A strap holds a rover's lead battery down on slopes and over bumps. The battery weighs 2.1 kg and is changed every few years through the open rear of the body.

Measured from the middle of the surface on which the battery stands:

- Battery: 65 mm wide and 94 mm high where the strap crosses it.
- A foam pad, 12 mm thick, lies between the strap and the battery's top, and should be squeezed by about a third.
- Two M4 screws go down into the floor, 54 mm to either side, on the same surface.
- Along the battery, the strap has 40 mm of room.
- The screws are driven from above.

The yearly need is 200, and the shop has no press tools for it.

A hat-shaped steel strap spans the battery and stands on two feet. Inside it is 67 mm wide, 1 mm clear on each side, and 102 mm high. That leaves 8 mm for the 12 mm pad, so tightening the feet down squeezes it by a third and takes up differences between batteries.

I make it from flat bar, 30 × 1.5 mm, in S235. If the battery's whole 21 N lifted against the middle of the top, the bar would see about 31 MPa. The foam's own push comes on top, and there is ample reserve.

The hat is deeper than it is wide, which would foul an ordinary press-brake punch, so it is formed on a bar bender. The feet reach 63 mm from the middle. Their screws stand 19 mm outside the strap's legs, so a key comes straight down. Powder coat protects it.

The model, in CadQuery:

```python
"""Battery strap."""

from math import hypot
import cadquery as cq

SKIN = 1.5
CLEAR = {2.5: 2.9, 3: 3.4, 4: 4.8, 5: 5.8}  # M4 and M5 are coarse, for the powder coat and the scatter of the bends
BATTERY = (151, 65, 94)
STRAP_W = 30
STRAP_SCREW = 54
STRAP_FOOT = 63
PAD_SQUEEZED = 8
STRAP_INSIDE = (BATTERY[1] + 2, BATTERY[2] + PAD_SQUEEZED)


def mirrored(half):
    """A whole outline from its right half."""
    return [*half, *[(-x, y) for x, y in reversed(half)]]


def corners(*places):
    """A filter for the edges across the strap at these places, on both sides."""
    return lambda e: any(hypot(abs(e.Center().y) - a, e.Center().z - b) < 0.01 for a, b in places)


y, top = STRAP_INSIDE[0] / 2, STRAP_INSIDE[1]
strap = (
    cq.Workplane("YZ")
    .polyline(mirrored([(y, top), (y, 0), (STRAP_FOOT, 0), (STRAP_FOOT, SKIN), (y + SKIN, SKIN), (y + SKIN, top + SKIN)]))
    .close()
    .extrude(STRAP_W / 2, both=True)
)
strap = strap.edges("|X").filter(corners((y, top), (y + SKIN, SKIN))).fillet(SKIN)
strap = strap.edges("|X").filter(corners((y, 0), (y + SKIN, top + SKIN))).fillet(2 * SKIN)

holes = (
    cq.Workplane("XY")
    .pushPoints([(0, -STRAP_SCREW), (0, STRAP_SCREW)])
    .circle(CLEAR[4] / 2)
    .extrude(SKIN)
)

result = strap.cut(holes)
```
